Halfway out, a drone's wing gets too thin for its main spar tube, and this length carries the load on. Stations are measured from the aircraft's centre line. The inboard tube has a bore of 50.2 mm and ends at 1,700 mm; this part starts inside it. A 25 mm tube carries on to the tip: it starts at 2,200 mm and has to be held inside this part as far as 2,400 mm. Centring rings and wing ribs will be made to suit the diameter you choose. The wing is 73 mm deep outside at 1,700 mm and 63 mm at 2,400 mm. Worst-case lift beyond 1,700 mm is 700 N, centred 690 mm further out. It sits inside a closed wing; 120 a year, as light as possible.

At 1,700 mm the moment is 700 N x 0.69 m, about 480 N·m. Simply running the 25 mm tip tube inward fails: with a 1.5 mm wall it would see some 790 MPa. A 40 x 2 tube has 2,160 mm³ and sees 224 MPa, less than half the yield of 7075-T6.

The diameter also suits both neighbours. It leaves about 5 mm all round for a ring in the 50.2 mm bore, and its own 36 mm bore leaves 5.5 mm round the tip tube.

It is 950 mm long, from 1,450 to 2,400 mm. The 250 mm inside the inboard tube lets two rings stand 220 mm apart, so the inner one carries about 2.2 kN and the outer one, which also takes the lift, about 2.9 kN. There are no holes: ribs and rings are bonded on. Drawn tube is only sawn to length.

The part in build123d (millimetres):

```python
"""Middle spar."""

import math
from build123d import *

MIDDLE_SPAR = (40, 2, 1450, 2400)


def sin(degrees):
    return math.sin(math.radians(degrees))


def cos(degrees):
    return math.cos(math.radians(degrees))


def tube(diameter, wall, start, end, holes=()):
    """Along z, from start to end. holes: z, diameter, and the angle from x."""
    with BuildPart() as piece:
        with BuildSketch(Plane.XY.offset(start)):
            Circle(diameter / 2)
            Circle(diameter / 2 - wall, mode=Mode.SUBTRACT)
        extrude(amount=end - start)
        for z, bore, angle in holes:
            with BuildSketch(Plane((0, 0, z), x_dir=(0, 0, 1), z_dir=(cos(angle), sin(angle), 0))):
                Circle(bore / 2)
            extrude(amount=diameter, mode=Mode.SUBTRACT)
    return piece.part


result = tube(*MIDDLE_SPAR)
```
